The lift of a robot truck is driven by an upright ball screw, and this part holds its lower bearings. Annual quantity: 200. Heights are from the top of the lift's base plate, on the screw's axis.

Interfaces:
- The base plate is aluminium, 15 thick, with a 50 mm bore and four M6 threads on a 74 circle.
- There are two angular-contact bearings, 20 x 47 x 14, stacked.
- A lock nut under them, 32 across and 9.5 thick, preloads the pair. Its grub screw sits 5.5 below the lower bearing and must be reached from the side with a 2 mm key after assembly.
- A separate cover closes the top and holds the outer rings down. Its spigot, 46.9 across, reaches 2 down into the housing. The same four screws pass through it.

Limits:
- Thrust is 2.2 kN in use and 6 kN at most, either way.
- Height is at most 42, and nothing else stands within 55 of the axis.

Bearing seat, locating spigot and foot must share one axis, which makes this a turned part. Aluminium 6061 is enough. At 6 kN the lower ring presses on a shoulder between 40 and 47 mm, 478 mm², so 12.5 MPa.

The shoulder's height follows from the lock nut. Its grub screw lies 5.5 below the bearings and I want a 4 mm key hole, so anything under 7.5 would cut into the base plate. At 9 the hole clears it by 1.5. The nut hangs in the 40 mm bore with 4 all round.

Above the shoulder the 47 mm seat is 30 deep: 28 for the bearings and 2 for the cover's spigot. That alone leaves nothing to pinch the rings: each bearing may be 0.12 narrow, which without shims would leave the outer rings loose by 0.24, and upward thrust would lift them. So the drawing calls for shim rings, 37 x 47 and 0.1 or 0.15 thick, on the upper bearing's outer ring, until the cover stands 0.02 to 0.1 off the housing before its screws are tightened. It holds the seat's depth to 30 +0.1/0, since shims can fill a deep seat but can't mend a shallow one. Total height is 39. Below, a 4 mm spigot of 49.97 centres the part in the base plate.

The outside is 90, which leaves 4.7 mm outside the screw holes and 10 between them and the seat. The four 6.6 holes run the full height, so the screws clamp cover, housing and base together.

The part in CadQuery (millimetres):

```python
"""Thrust housing."""

import math
import cadquery as cq


def polar(r, degrees):
    return r * math.cos(math.radians(degrees)), r * math.sin(math.radians(degrees))


def bolt_circle(pcd, angles=(45, 135, 225, 315)):
    return [polar(pcd / 2, a) for a in angles]


FREE = {3: 3.4, 4: 4.5, 5: 5.5, 6: 6.6, 8: 9, 10: 11}
THRUST_D = 90
THRUST_H = 39
THRUST_LIP = 9
THRUST_SPIGOT = 50
THRUST_BOLTS = bolt_circle(74)
LOCK_SCREW_AT = 5.5
KEY_HOLE, KEY_HOLE_ANGLE = 4, 15  # a 2 mm key reaches that screw through the thrust housing, over the lift base
THRUST_OUTSIDE = [(THRUST_SPIGOT - 1, -4), (THRUST_SPIGOT - 0.03, -3.5), (THRUST_SPIGOT - 0.03, 0), (THRUST_D, 0), (THRUST_D, THRUST_H)]
THRUST_INSIDE = [(40, -4), (40, THRUST_LIP), (47, THRUST_LIP), (47, THRUST_H - 0.5), (48, THRUST_H)]


def half_section(outside, inside):
    """What a turned piece is revolved from."""
    return cq.Workplane("XZ").polyline([(d / 2, z) for d, z in outside + inside[::-1]]).close()


THRUST_KEY_HOLE = cq.Plane(
    origin=(*polar(THRUST_D / 2, KEY_HOLE_ANGLE), THRUST_LIP - LOCK_SCREW_AT),
    xDir=(0, 0, 1),
    normal=(*polar(1, KEY_HOLE_ANGLE), 0),
)

# The seat is 30 +0.1/0 deep. Shim rings 37 x 47 go on the upper outer ring until the loose cover stands 0.02 to 0.1 off the housing
housing = half_section(THRUST_OUTSIDE, THRUST_INSIDE).revolve(360, (0, 0, 0), (0, 1, 0))  # H7 seat of two 7204
housing = housing.cut(cq.Workplane("XY").pushPoints(THRUST_BOLTS).circle(FREE[6] / 2).extrude(THRUST_H))
housing = housing.cut(cq.Workplane(THRUST_KEY_HOLE).circle(KEY_HOLE / 2).extrude(-THRUST_D / 2))

result = housing
```
